Job: fix and insulate the wire joints in the male end of a 16 A cord, and carry a 60 N tug on the cable past them.

All distances run back from the rear edge of the rigid pin holder, which is 28.6 x 20.6 mm outside. The holder is hollow from behind, 4 mm deep and 24.4 x 16.4 mm, with a boss round each pin. Pins at y, z = (0, 4) and (±6.5, -4) are crimped to 1.5 mm² cores between 1.5 and 6.5 mm. The cores, 2.9 mm over their PVC, gather into an 8 mm PVC sheath that starts at 24 mm.

A soft PVC body goes over the outside and needs at least 1.5 mm of cover. It measures 31 x 24 mm at 5 mm, 24.5 x 21 at 16, and 20.5 x 19.5 at 24. Earth, the top core, must come taut last, and stray strands must stay put. There are 300,000 to make each year.

The cores spread 13 mm apart here and must come together in a short length, so I pot them as they lie. Hard, self-extinguishing PVC is moulded round crimps, cores and sheath in one shot. It fuses to the cable's PVC, takes the tug there and traps every strand.

The same shot runs forward into the pin holder's hollow, which backs the thin floor and leaves no air space between the poles.

Outside, the block starts at 26 x 18.5 mm and narrows to 14.5 x 13 mm at 31 mm, staying inside the soft body. It covers the first 7 mm of sheath. The earth core is laid in a 2.8 mm bow, so it has length to spare when the others pull tight.

Three long pockets run between the cores, two open at the top and one below. Without them the middle would be thick and cool slowly. The soft body fills them later and keys in. They open along the mould's pull, with drafted walls.

The model, in CadQuery:

```python
"""Plug inner mould.

x runs back from the plug's mating face, so the pin holder's rear edge lies at x = 26; z points to the earth side.
"""

import math
import cadquery as cq

POLE_PITCH, EARTH_OFFSET = 13, 8
RECESS_L, LEAD_IN = 20, 0.4
BLADE_W, BLADE_T, BLADE_OUT, EARTH_OUT = 6, 2, 15, 18  # section, and heights over the floor: earth makes first
POLES = [(0, EARTH_OFFSET / 2), (-POLE_PITCH / 2, -EARTH_OFFSET / 2), (POLE_PITCH / 2, -EARTH_OFFSET / 2)]  # y, z of earth, line, neutral; the plug mirrors them
DRAFT = 0.6
SIDE_DRAFT = 2
SHROUD_H = 25.5
PLUG_TAIL = (58, 65, 79)
CABLE_D = 8
SHEATH_BORE = 6.4
CORE_D = 2.9
WIRE_D = 1.6
LAY_R = 1.72
CRIMPED_D = 1.25  # a crimp squeezes the 1.5 mm2 of strands by a sixth
PLUG_SHEATH_X = 50
BUNDLE_L = 3
BUNDLE_D = 4.4
CRIMP_X, CRIMP_L, BARE = 27.5, 5, 1  # bare wire behind a crimp
PLUG_SLACK = (0, 2.8)
TIP_L, TIP_W, TIP_T, BLADE_CORNER_D = 1.5, 4.8, 1.4, 6.2  # the tip's taper, and the size across the rounded corners
SHOULDER_X, BARREL_D, CRIMP_AF = 23, 3.4, 3
WALL = 1.3
PLATE_T = 2
SEAT_X = 24
CARRIER_REAR = SEAT_X + PLATE_T
PLUG_SEAT = (27, 19)
BOSS = (8, 5.6, 2)
PLUG_INNER = [(CARRIER_REAR, 26, 18.5, 2.5), (29, 26, 18.5, 2.5), (35, 22.5, 17.5, 2.5), (42, 17.5, 17, 4), (50, 14, 14, 4), (57, 14.5, 13, 3.5)]
PLUG_KEYS = [((29, 7), (41, 4.4), 3.4, 0, 1), ((29, -7), (41, -4.4), 3.4, 0, 1), ((28.5, 0), (40.5, 0), 2.6, 0.8, -1)]
PLUG_WIRES = [(-y, z) for y, z in POLES]


def lean(length, angle=DRAFT):
    return length * math.tan(math.radians(angle))


def rounded(x, w, h, r):
    """A rounded rectangle across the axis."""
    return cq.Sketch().rect(w, h).vertices().fillet(r).moved(cq.Location((0, 0, x)))


def tapered(wide_x, narrow_x, w, h, r):
    """A loft from w by h at wide_x to less the draft at narrow_x."""
    less = 2 * lean(abs(wide_x - narrow_x))
    return (
        cq.Workplane("YZ")
        .placeSketch(rounded(wide_x, w, h, r), rounded(narrow_x, w - less, h - less, r))
        .loft()
    )


def drafted(x, w, h, r):
    """A rounded section whose sides lean in from the parting plane."""
    top = w / 2 - lean(h / 2, SIDE_DRAFT)
    points = [(w / 2, 0), (top, h / 2), (-top, h / 2), (-w / 2, 0), (-top, -h / 2), (top, -h / 2)]
    outline = cq.Wire.makePolygon([cq.Vector(x, y, z) for y, z in points], close=True)
    face = cq.Face.makeFromWires(outline)
    return face.fillet2D(r, [v for v in face.Vertices() if abs(v.Z) > 1]).outerWire()


def grip(rows):
    """A straight band, which takes the gate, and a waist that flows from it."""
    sections = [drafted(*row) for row in rows]
    band = cq.Solid.makeLoft(sections[:2])
    waist = cq.Solid.makeLoft(sections[1:])
    return cq.Workplane(obj=band).union(cq.Workplane(obj=waist))


def key_pocket(start, end, width, floor, side):
    """Cutter for an inner mould's pocket."""
    (x0, y0), (x1, y1) = start, end
    length = math.hypot(x1 - x0, y1 - y0)
    angle = math.degrees(math.atan2(y1 - y0, x1 - x0))
    depth = side * SHROUD_H / 2 - floor
    mouth = width + 2 * lean(abs(depth), SIDE_DRAFT / 2)
    return (
        cq.Workplane("XY", origin=((x0 + x1) / 2, (y0 + y1) / 2, floor))
        .slot2D(length + width, width, angle)
        .workplane(offset=depth)
        .slot2D(length + mouth, mouth, angle)
        .loft()
    )


def cone(start, end, start_d, end_d):
    return cq.Workplane(
        obj=cq.Solid.makeCone(start_d / 2, end_d / 2, end - start, cq.Vector(start, 0, 0), cq.Vector(1, 0, 0))
    )


def plate_hollow():
    """The blade carrier is cored out from behind, but for a boss round each blade."""
    floor = RECESS_L + PLATE_T
    hollow = tapered(CARRIER_REAR, floor, *[size - 2 * WALL for size in PLUG_SEAT], WALL)
    for pole in POLES:
        hollow = hollow.cut(tapered(floor, CARRIER_REAR, *BOSS).translate((0, *pole)))
    return hollow


def core_paths(wires, sheath_x, slack):
    """Each core runs in an S from its crimp to its place in the lay; earth also makes a bow."""
    paths, turn = [], math.copysign(120, -wires[1][0])
    for k, wire in enumerate(wires):
        angle = math.radians(turn * k)
        start = cq.Vector(CRIMP_X + CRIMP_L + BARE, *wire)
        end = cq.Vector(sheath_x, -LAY_R * math.sin(angle), LAY_R * math.cos(angle))
        step = cq.Vector((end.x - start.x) / 4, 0, 0)
        middle = (start + end) * 0.5
        if k == 0:
            middle = middle + cq.Vector(0, *slack) * (8 / 3)
        paths.append(cq.Edge.makeBezier([start, start + step, middle, end - step, end]))
    return paths


def make_blade(out):
    """A flat pin with a tapered tip that stands so far out of the floor. Its shoulders lock it in the carrier, and its barrel is crimped to a hexagon."""
    tip = RECESS_L - out
    # x and radius of the round form that the die's flats cut down to a blade, with the barrel
    profile = [(tip, 0), (tip, TIP_W / 2), (tip + TIP_L, BLADE_CORNER_D / 2), (SHOULDER_X, BLADE_CORNER_D / 2),
               (SHOULDER_X, BARREL_D / 2), (CRIMP_X, BARREL_D / 2), (CRIMP_X, 0)]
    side = [(tip, TIP_T / 2), (tip + TIP_L / 2, BLADE_T / 2), (SHOULDER_X, BLADE_T / 2), (SHOULDER_X, BARREL_D), (CRIMP_X, BARREL_D)]
    flats = (
        cq.Workplane("XZ")
        .polyline(side + [(x, -z) for x, z in side[::-1]])
        .close()
        .extrude(BLADE_W / 2, both=True)
    )
    crimp = (
        cq.Workplane("YZ", origin=(CRIMP_X, 0, 0))
        .polygon(6, CRIMP_AF / math.cos(math.pi / 6))
        .extrude(CRIMP_L)
    )
    return (
        cq.Workplane("XY")
        .polyline(profile)
        .close()
        .revolve(360, (0, 0, 0), (1, 0, 0))
        .intersect(flats)
        .union(crimp)
    )


def strand(path, d):
    return cq.Workplane("YZ", origin=path.startPoint().toTuple()).circle(d / 2).sweep(path)


part = grip(PLUG_INNER)
for key in PLUG_KEYS:
    part = part.cut(key_pocket(*key))
part = part.union(plate_hollow())

for pole, out in zip(POLES, (EARTH_OUT, BLADE_OUT, BLADE_OUT)):
    part = part.cut(make_blade(out).translate((0, *pole)))

# What an inner mould closes round: bared strands, cores and sheath.
sheath = (
    cq.Workplane("YZ", origin=(PLUG_SHEATH_X, 0, 0))
    .circle(CABLE_D / 2)
    .extrude(PLUG_TAIL[-1] + 15 - PLUG_SHEATH_X)
)
part = part.cut(sheath)
part = part.cut(cone(PLUG_SHEATH_X - BUNDLE_L, PLUG_SHEATH_X, BUNDLE_D, SHEATH_BORE + LEAD_IN))
for wire, path in zip(PLUG_WIRES, core_paths(PLUG_WIRES, PLUG_SHEATH_X, PLUG_SLACK)):
    bare = cone(CRIMP_X + CRIMP_L, CRIMP_X + CRIMP_L + BARE, CRIMPED_D, WIRE_D)
    part = part.cut(bare.translate((0, *wire))).cut(strand(path, CORE_D))

result = part
```
